The body of an electric press actuator guides the ram and carries up to 85 kN of tension from rear end to mounting flange. Heights run from its rear face; angles from the guide plane. 80 a year.

- Rear: sensor ring 175.92 mm across, entering 3 mm; twelve M8 on 164, every 30° from 15°.
- Ram: bush 149.92 across; head 149 stops at 551; the 140 mm shaft passes on.
- Two keys, 19.92 wide, at 0° and 180°, reach radius 80 and height 538; 1 kN each.
- Front bush 145 across, from 561 to 621.
- Nose ring, bore 150, on height 619; six M4 on 160, from 30°.
- Flange, bore 178, from 555 to 589.
- M20 x 1.5 ports: 90° at 16 and 245; -30° at 55. M12 x 1: -60° at 119, 147, 327. M6: 0° and 180° at 245.
- Switch slots 60 x 12 at 0°, heights 94 and 374, each with cover screws M4, 82 apart.

The tube must be straight inside, weldable to a flange and strong in tension. S355 thick-walled tube suits all three: turned, then grooved and ground in the bore once the flange is on.

The bore is 150 and the outside 180. That 15 mm wall takes the M8 threads on the 164 circle, with 3 mm left inside them and 4 outside.

The key grooves are 20 wide and reach radius 81, which leaves 1 mm over the keys and 9 mm of wall. They end at 543 in a relief of 164 mm, 8 long, where slotting tool and grinding wheel run out. This is the thinnest ring: 85,300 N / 4,320 mm² = 20 MPa.

In front of the relief, a 10 mm land narrows to 142 and stops the ram's head. It also closes the grooves toward the nose.

Outside, the flange seat is 177.92 and ends in a shoulder at 555, which sets the flange's height. Ports have flat spot faces, so that plugs and nuts seat squarely on the round tube.

CAD program (CadQuery, mm):

```python
"""Housing tube."""

import math
import cadquery as cq

PITCH = {2: 0.4, 4: 0.7, 5: 0.8, 6: 1, 8: 1.25, 10: 1.5, 24: 3}
TAP_DRILL = {2: 1.6, 4: 3.3, 5: 4.2, 6: 5, 8: 6.8, 10: 8.5, 24: 21}
DRILL_POINT, RUN_OUT = 140, 3  # blind holes are drilled three pitches past the thread
RUNNING_PLAY = 0.08
EDGE, LEAD_IN = 0.5, 1
GROOVE_ANGLE = 30
TUBE_D, TUBE_Z, TUBE_L = 180, 157, 619
TUBE_BORE, GROOVE_W, GROOVE_R = 150, 20, 81
NOSE_Z, NOSE_D, NOSE_L, FLANGE_SEAT = TUBE_Z + TUBE_L, 170, 13, 178
LAND_BORE, LAND_L, NOSE_SPIGOT = 142, 10, 2  # the land is the ram's front stop
RELIEF_D, RELIEF_L = 164, 8  # run-out for the guide grooves and the grinding wheel
FRONT_BUSH_D = 145
FRONT_BUSH_L = 60
LAND_Z = NOSE_Z + NOSE_SPIGOT - FRONT_BUSH_L - LAND_L
RIM_CIRCLE, RIM_SCREWS, RIM_TAP = 164, 12, 15
LUBE_ANGLE, SWITCH_ANGLE = 90, -60  # from the groove
BEARING_Z, LUBE_Z, SWITCH_Z, SPARE_SWITCH_Z = 173, 402, 276, (304, 484)
LUBE_PORT, SWITCH_PORT, NIPPLE_PORT = (20, 1.5, 26, 88.5), (12, 1, 22, 89), (6, 1, 14, 89.5)  # thread, pitch, spot face and its radius
BREATHER_PORT, BREATHER_ANGLE, BREATHER_Z = (20, 1.5, 30, 88.5), -GROOVE_ANGLE, 212  # the breather's port; its angle, too, is from the groove
SIDE_COVER_Z = (251, 531)
SIDE_SCREW_GAP = 82
SLOT_L, SLOT_W = 60, 12  # switch slots under the side covers
FLANGE_Z = 742
FLANGE_T = 26
PILOT_H = 4
NOSE_CIRCLE = 160
NOSE_SCREWS = 6
NOSE_TAP = 12
RIM_D = 176
RIM_SUNK = 3


def contour(*corners):
    """A turned contour of (diameter, z) points; a third number chamfers that corner. The ends meet the end faces."""
    points = []
    for before, (d, z, *cut), after in zip((None, *corners), corners, (*corners[1:], None)):
        for other in (before, after) if cut else ():
            if other is None:
                points.append((d - 2 * cut[0], z))
            else:
                part = abs(cut[0]) / math.hypot((other[0] - d) / 2, other[1] - z)
                points.append((d + (other[0] - d) * part, z + (other[1] - z) * part))
        points += [] if cut else [(d, z)]
    return points


def turned(outline):
    """A solid turned about Z from a closed half section of (radius, z) points."""
    return cq.Workplane("XZ").polyline(outline).close().revolve(360, (0, 0, 0), (0, 1, 0))


def tapped(size, depth):
    """A blind tapped hole down from the origin, with its drilled end."""
    drilled = depth + RUN_OUT * PITCH[size]
    point = TAP_DRILL[size] / 2 / math.tan(math.radians(DRILL_POINT / 2))
    outline = [(0, 0), (size / 2, 0), (size / 2, -depth), (TAP_DRILL[size] / 2, -depth), (TAP_DRILL[size] / 2, -drilled), (0, -drilled - point)]
    return turned(outline)


def circle_of(d, count, start=0):
    return [(d / 2 * math.cos(a), d / 2 * math.sin(a)) for a in (math.radians(start + 360 * k / count) for k in range(count))]


def radial(angle, r, z):
    """A workplane whose own z axis points away from the middle."""
    x, y = math.cos(math.radians(angle)), math.sin(math.radians(angle))
    return cq.Workplane(cq.Plane(origin=(r * x, r * y, z), xDir=(0, 0, -1), normal=(x, y, 0)))


RIM_HOLES = circle_of(RIM_CIRCLE, RIM_SCREWS, 180 / RIM_SCREWS)
NOSE_HOLES = circle_of(NOSE_CIRCLE, NOSE_SCREWS, 180 / NOSE_SCREWS)
SIDE_SCREW_Z = [z + side * SIDE_SCREW_GAP / 2 for z in SIDE_COVER_Z for side in (-1, 1)]
TUBE_PORTS = [(LUBE_PORT, LUBE_ANGLE, (BEARING_Z, LUBE_Z)), (SWITCH_PORT, SWITCH_ANGLE, (SWITCH_Z, *SPARE_SWITCH_Z)),
              (NIPPLE_PORT, 0, (LUBE_Z,)), (NIPPLE_PORT, 180, (LUBE_Z,)), (BREATHER_PORT, BREATHER_ANGLE, (BREATHER_Z,))]
FLANGE_FOOT = -FLANGE_T - PILOT_H
SEAT_Z, LAND, TUBE_END = FLANGE_Z + FLANGE_FOOT - TUBE_Z, LAND_Z - TUBE_Z, TUBE_L + NOSE_SPIGOT
SEAT_D, NOSE_SPIGOT_D, GROOVE_L = FLANGE_SEAT - RUNNING_PLAY, TUBE_BORE - RUNNING_PLAY, LAND - RELIEF_L
TUBE_OUTSIDE = contour((TUBE_D, 0, EDGE), (TUBE_D, SEAT_Z), (SEAT_D, SEAT_Z), (SEAT_D, TUBE_L - NOSE_L - (FLANGE_SEAT - NOSE_D) / 2),
                       (NOSE_D, TUBE_L - NOSE_L), (NOSE_D, TUBE_L, EDGE), (NOSE_SPIGOT_D, TUBE_L), (NOSE_SPIGOT_D, TUBE_END, EDGE))
TUBE_INSIDE = contour((RIM_D, 0, -EDGE), (RIM_D, RIM_SUNK), (TUBE_BORE, RIM_SUNK, LEAD_IN), (TUBE_BORE, LAND), (LAND_BORE, LAND, EDGE),
                      (LAND_BORE, LAND + LAND_L, EDGE), (FRONT_BUSH_D, LAND + LAND_L), (FRONT_BUSH_D, TUBE_END, -LEAD_IN))

tube = turned([(d / 2, z) for d, z in TUBE_OUTSIDE + TUBE_INSIDE[::-1]])
tube = tube.cut(cq.Workplane("XY", origin=(0, 0, GROOVE_L)).circle(RELIEF_D / 2).extrude(RELIEF_L))
tube = tube.cut(cq.Workplane("XY").rect(2 * GROOVE_R, GROOVE_W).extrude(GROOVE_L))  # two guide grooves, closed toward the nose

rim_hole = tapped(8, RIM_TAP).rotate((0, 0, 0), (1, 0, 0), 180)
for x, y in RIM_HOLES:
    tube = tube.cut(rim_hole.translate((x, y, RIM_SUNK)))
nose_hole = tapped(4, NOSE_TAP)
for x, y in NOSE_HOLES:
    tube = tube.cut(nose_hole.translate((x, y, TUBE_L)))

for (thread, _, face_d, face_r), angle, heights in TUBE_PORTS:
    for z in heights:
        port = radial(angle, face_r, z - TUBE_Z)
        tube = tube.cut(port.circle(face_d / 2).extrude(TUBE_D / 4))
        port = radial(angle, face_r, z - TUBE_Z)
        tube = tube.cut(port.circle(thread / 2).extrude(-TUBE_D / 4))

for z in SIDE_COVER_Z:
    tube = tube.cut(radial(0, GROOVE_R, z - TUBE_Z).slot2D(SLOT_L, SLOT_W).extrude(TUBE_D / 4))
for z in SIDE_SCREW_Z:
    tube = tube.cut(radial(0, GROOVE_R, z - TUBE_Z).circle(4 / 2).extrude(TUBE_D / 4))

result = tube
```
